A cabinet 900 mm deep has a raised hood with doors at front and rear. We want the roof that covers the hood and carries the signal tower. Positions are x from the hood's left end and y from the front.
- It lies on two frame rails with M6 threads at x 83.5, 561.5 and 1,039.5, y 66 and 834. Two more rails, level with them, cross under its ends at x 31.5 and 1,091.5. All are 60 wide.
- Both doors are 20 deep and run from x 0 to 1,081.5. They are taken off shut and must lift 14 to come off their hinges, whose pins stand 16 from the doors' right edge and 8 behind their outer face. Their tops are 0.5 below the rails' top.
- Corner covers fill x 1,083 to 1,123 at front and rear, level with the rails. Their outer corners have a 20 radius.
- The tower weighs 0.3 kg and stands at 156/66. Three M4 screws on a 22 radius, one straight behind the middle, go into the front rail; its cable drops through a 12 hole.
- Nothing else stands on the roof.
- Clean room; 40 a year.

The doors decide the outline. They lift 14 mm off their hinges, and a roof over them would stop them after 0.5 mm. So the sheet is cut back 22 mm at front and rear, 2 mm behind the 20 mm deep doors. That frees them when they are shut or up to 7° open. Opened wider, their hinged edge swings in under the roof and they cannot be lifted off. Only at the right end, over the corner covers, does it widen to the full 900 mm, with 20 mm corner radii that follow the covers.

It is one flat piece of 1.5 mm DC01, 1,123 mm long, laser-cut and powder-coated. It needs no folds, because rails support it on all four sides and the 0.3 kg tower stands over one of them. Between the rails it carries only its own weight, 11 kg for the whole sheet, and sags 3 mm at most. The tower's screws pass through 4.5 mm holes into the rail, so the rail carries it and the thin sheet is merely clamped between.

Six 6.6 mm holes take the M6 screws, and a 12 mm hole lets the tower's cable through into the rail.

The model, in FreeCAD:

```python
"""Hood roof. The origin lies at the brief's x 561.5, y 450, and the top face on z = 0.

The sizes below count x from the cabinet's left end, 502 to the left of the hood's. Bay 1 is the one under the hood.
"""

import math
import FreeCAD as App
import Part
from FreeCAD import Vector


def row(count, pitch, middle=0):
    """Evenly spaced values about a middle."""
    return [middle + (k - (count - 1) / 2) * pitch for k in range(count)]


CLEARANCE = {3: 3.4, 4: 4.5, 5: 5.5, 6: 6.6, 8: 9, 10: 11, 12: 13.5, 16: 17.5}
WIDTH = 1625
DEPTH = 900
CORNER = 40
CORNER_R = 20
LEFT_SEAM = 505
SKIN = 1.5
SIDE_GAP, TOP_GAP = 1.5, 2  # from a seam's middle to a door's edge
DOOR_DEEP = 20
TUBE = 60
FRAME_FRONT = 36
FRAME_BACK = DEPTH - FRAME_FRONT
HOOD_LEFT = LEFT_SEAM - SIDE_GAP - SKIN
POST_X = (SKIN + TUBE / 2, HOOD_LEFT + SKIN + TUBE / 2, WIDTH - SKIN - TUBE / 2)
POST_Y = (FRAME_FRONT + TUBE / 2, FRAME_BACK - TUBE / 2)
BAY_X = ((POST_X[0] + POST_X[1]) / 2, (POST_X[1] + POST_X[2]) / 2)
BAY_SCREWS = (row(2, 300), row(3, 478))  # along each bay's rails
TOWER_X = 658
TOWER_SCREWS = [(22 * math.cos(math.radians(a)), 22 * math.sin(math.radians(a))) for a in (90, 210, 330)]


def shifted(points, x=0, y=0):
    return [(u + x, v + y) for u, v in points]


def bore(shape, points, d, depth):
    return shape.cut([Part.makeCylinder(d / 2, depth, Vector(x, y, -depth)) for x, y in points])


def clear(shape, points, m, depth):
    return bore(shape, points, CLEARANCE[m], depth)


def bay_screws(bay):
    """Screws into a bay's front and rear rails, from the bay's middle."""
    return [(x, y - DEPTH / 2) for x in BAY_SCREWS[bay] for y in POST_Y]


def in_bay(bay, points):
    return shifted(points, -BAY_X[bay], -DEPTH / 2)


def roof(bay, outer, inner):
    """A sheet from the cabinet's rounded end at x = outer to x = inner, cut back over the doors."""
    end, cover, other = outer - BAY_X[bay], outer + math.copysign(CORNER, inner - outer) - BAY_X[bay], inner - BAY_X[bay]
    edge, notch = DEPTH / 2, DEPTH / 2 - DOOR_DEEP - TOP_GAP
    outline = [(end, -edge), (cover, -edge), (cover, -notch), (other, -notch),
               (other, notch), (cover, notch), (cover, edge), (end, edge)]
    wire = Part.makePolygon([Vector(x, y, -SKIN) for x, y in outline + outline[:1]])
    plate = Part.Face(wire).extrude(Vector(0, 0, SKIN))
    corners = [e for e in plate.Edges
               if abs(e.CenterOfMass.x - end) < 0.01 and abs(abs(e.CenterOfMass.y) - edge) < 0.01]
    plate = plate.makeFillet(CORNER_R, corners)
    return clear(plate, bay_screws(bay), 6, SKIN)


tower = in_bay(1, [(TOWER_X, POST_Y[0])])
sheet = roof(1, WIDTH, HOOD_LEFT)
sheet = bore(sheet, tower, 12, SKIN)
sheet = clear(sheet, shifted(TOWER_SCREWS, *tower[0]), 4, SKIN)

result = sheet
Part.show(result)
```
